Behind the fuel tank of an unmanned aircraft, a cross frame must keep the tank from sliding aft and hold the pod's shells in shape. Heights are from the shell seam, widths from the centre plane. The tank, 7 kg when full, pushes aft with up to 70 N through a 40 by 20 mm foam pad centred at +9 mm. Two lengthwise plates, 4 mm thick, pass at 75 to 79 mm on each side, from −40 to +50 mm. An engine shelf butts on the rear face, its top at −1 mm. Fuel hoses cross near the middle at +93 mm, lead bundles at 91 mm out and +7 mm, and a hatch ledge under the upper shell at 50 mm out. Petrol may drip here. The yearly need is 24.

I cut this frame from 4 mm birch plywood with a laser and varnish it against petrol, leaving the glued faces bare. Its outline follows the inside of the shells, less a thin epoxy line.

Only a bar across the middle has to hold the tank. Two windows 110 mm wide, one above and one below, leave that bar 27 mm high. With 70 N spread over the 40 mm pad, and the bar taken as simply supported, bending is 70/4 × 90 = 1,575 N mm. On a section modulus of 72 mm³ that is 22 MPa. Three-ply birch of this thickness bears about 65 MPa along its face grain, but only about 10 MPa across it, so the frame must be cut with the face grain running from side to side, along the bar.

The same bar backs the engine shelf. The upper window reaches +99 mm, so the hoses pass clear of its edge, and its corners have a 24 mm radius. Narrow slots let the lengthwise plates through, outer windows take the leads, and two round notches clear the hatch ledge.

CAD program (build123d, mm):

```python
"""Tank stop."""

import functools
import math
from build123d import *

BOND = 0.15
PLY = 4  # frames
SEAM_Z = 385  # where the two shells meet
POD_WALL = 1.5
POD_DRAFT = 0.035
POD = [(-350, 69, 323, 492, 2.0, 2.0, 460, 45), (-190, 97, 295, 514, 2.3, 2.3, 492, 68), (0, 116, 274, 530, 2.6, 2.6, 521, 90),
       (200, 124, 262, 543, 2.8, 2.7, 543, 98), (400, 124, 261, 545, 2.8, 2.7, 545, 98), (600, 115, 270, 529, 2.7, 2.6, 529, 90),
       (780, 98, 286, 507, 2.5, 2.5, 507, 75), (930, 76, 305, 483, 2.3, 2.3, 483, 60), (1010, 69, 316, 466, 2.1, 2.1, 466, 55),
       (1075, 66, 319, 451, 2.0, 2.0, 451, 50)]
NOSE_SEAM = 937
NOSE_X, NOSE_R = POD[-1][:2]
AFT_HATCH = [(-162, 47), (-12, 49)]
TANK_STOP_X = -108
GEAR_FRAMES_X = (-4, 138)
BULKHEAD_X = 352
SIDE_Y = 75
SIDE_Z = (345, 435)
SLOT_PLAY = 0.2
CONDUIT = {TANK_STOP_X: (91, 392), GEAR_FRAMES_X[0]: (95, 376), GEAR_FRAMES_X[1]: (99, 376), BULKHEAD_X: (99, 410)}  # y, z


def sin(angle):
    return math.sin(math.radians(angle))


def cos(angle):
    return math.cos(math.radians(angle))


@functools.cache
def pod_row(x):
    """The pod's sizes at x, on a fair curve through its rows, and on the nose ball beyond them."""
    if x > NOSE_X:
        r = math.sqrt(NOSE_R ** 2 - (x - NOSE_X) ** 2)
        return r, SEAM_Z - r, SEAM_Z + r, 2, 2, SEAM_Z + r, r / 2
    k = min(max(sum(x >= row[0] for row in POD) - 1, 0), len(POD) - 2)
    span = POD[k + 1][0] - POD[k][0]
    t = (x - POD[k][0]) / span

    def slope(i, column):
        (x0, a), (x1, b), (x2, c) = ((row[0], row[column]) for row in POD[min(max(i - 1, 0), len(POD) - 3):][:3])
        return (b - a) / (x1 - x0) + ((c - b) / (x2 - x1) - (b - a) / (x1 - x0)) / (x2 - x0) * (2 * POD[i][0] - x0 - x1)

    return [(1 + 2 * t) * (1 - t) ** 2 * POD[k][c] + t * (1 - t) ** 2 * span * slope(k, c) + t * t * (3 - 2 * t) * POD[k + 1][c]
            + t * t * (t - 1) * span * slope(k + 1, c) for c in range(1, len(POD[0]))]


def pod_skin(x, angle, side):
    """The outside at x, at an angle of 0 to 180 from the left seam, above (side 1) or below (-1)."""
    half, belly, top, above, below, shoulder, spine = pod_row(x)

    def reach(width, height, fullness):
        return (abs(cos(angle) / width) ** fullness + abs(sin(angle) / height) ** fullness) ** (-1 / fullness)

    if side < 0:
        r = reach(half, SEAM_Z - belly, below)
    else:
        rise = max(top - shoulder, 0)
        body, hump = reach(half, top - rise - SEAM_Z, above), reach(spine, top - SEAM_Z, above + rise / 35)
        r = (body + hump + math.hypot(body - hump, 0.2 * rise)) / 2
    draft = POD_DRAFT * min(max((NOSE_X - x) / (NOSE_X - NOSE_SEAM), 0), 1)
    return Vector(x, r * cos(angle) * (1 - draft * r * sin(angle) / half), SEAM_Z + side * r * sin(angle))


def pod_normal(x, angle, side):
    along = pod_skin(x + 0.5, angle, side) - pod_skin(x - 0.5, angle, side)
    across = pod_skin(x, min(angle + 0.5, 180), side) - pod_skin(x, max(angle - 0.5, 0), side)
    return along.cross(across).normalized() * -side


def pod_point(x, angle, side, depth=0):
    """As pod_skin, so deep under the outside."""
    side = 1 if angle in (0, 180) else side
    at = pod_skin(x, angle, side)
    if depth:
        n = pod_normal(x, angle, side)
        at -= Vector(0, n.Y, n.Z) * (depth / (n.Y ** 2 + n.Z ** 2))
    return Vector(x, at.Y, SEAM_Z) if angle in (0, 180) else at


@functools.cache
def pod_angle(x, y, side, depth=0):
    low, high = 0, 180
    for _ in range(20):
        angle = (low + high) / 2
        low, high = (angle, high) if pod_point(x, angle, side, depth).Y > y else (low, angle)
    return angle


def pod_at(x, y, side, depth=0):
    """The point of the pod over or under x, y."""
    return pod_point(x, pod_angle(x, y, side, depth), side, depth)


def frame_outline(x, thickness):
    """A frame's outline in y, z: the smaller of the pod's inside at its two faces."""
    with BuildSketch() as outline:
        with BuildLine():
            for side in (1, -1):
                faces = [[pod_point(at, 4.5 * k, side, POD_WALL + BOND) for at in (x, x + thickness)] for k in range(41)]
                Spline(*[(p.Y, p.Z) for p in (min(two, key=lambda p: math.hypot(p.Y, p.Z - SEAM_Z)) for two in faces)])
        make_face()
    return outline.face()


def pod_frame(x, thickness, windows=(), holes=()):
    """A frame between x and x + thickness. windows: y, z, width, height, corner; holes: y, z, diameter; both on either side."""
    with BuildPart() as part:
        with BuildSketch(Plane.YZ.offset(x)):
            add(frame_outline(x, thickness))
            for y, z, width, height, corner in windows:
                with Locations(*{(-y, z), (y, z)}):
                    RectangleRounded(width, height, corner, mode=Mode.SUBTRACT) if corner else Rectangle(width, height, mode=Mode.SUBTRACT)
            for y, z, diameter in holes:
                with Locations(*{(-y, z), (y, z)}):
                    Circle(diameter / 2, mode=Mode.SUBTRACT)
        extrude(amount=thickness)
    return part.part


def side_slot(span, width=PLY):
    return SIDE_Y + width / 2, sum(span) / 2, width + SLOT_PLAY, span[1] - span[0] + SLOT_PLAY, 0


def ledge_notch(x, y, d):
    """Where a ledge crosses a frame."""
    return y, pod_at(x, y, 1).Z, d


windows = [side_slot(SIDE_Z), (0, 344, 110, 74, 24), (0, 446, 110, 76, 24), (*CONDUIT[TANK_STOP_X], 13, 32, 6)]

result = pod_frame(TANK_STOP_X, PLY, windows, [ledge_notch(TANK_STOP_X, AFT_HATCH[0][1] + 3, 32)])
```
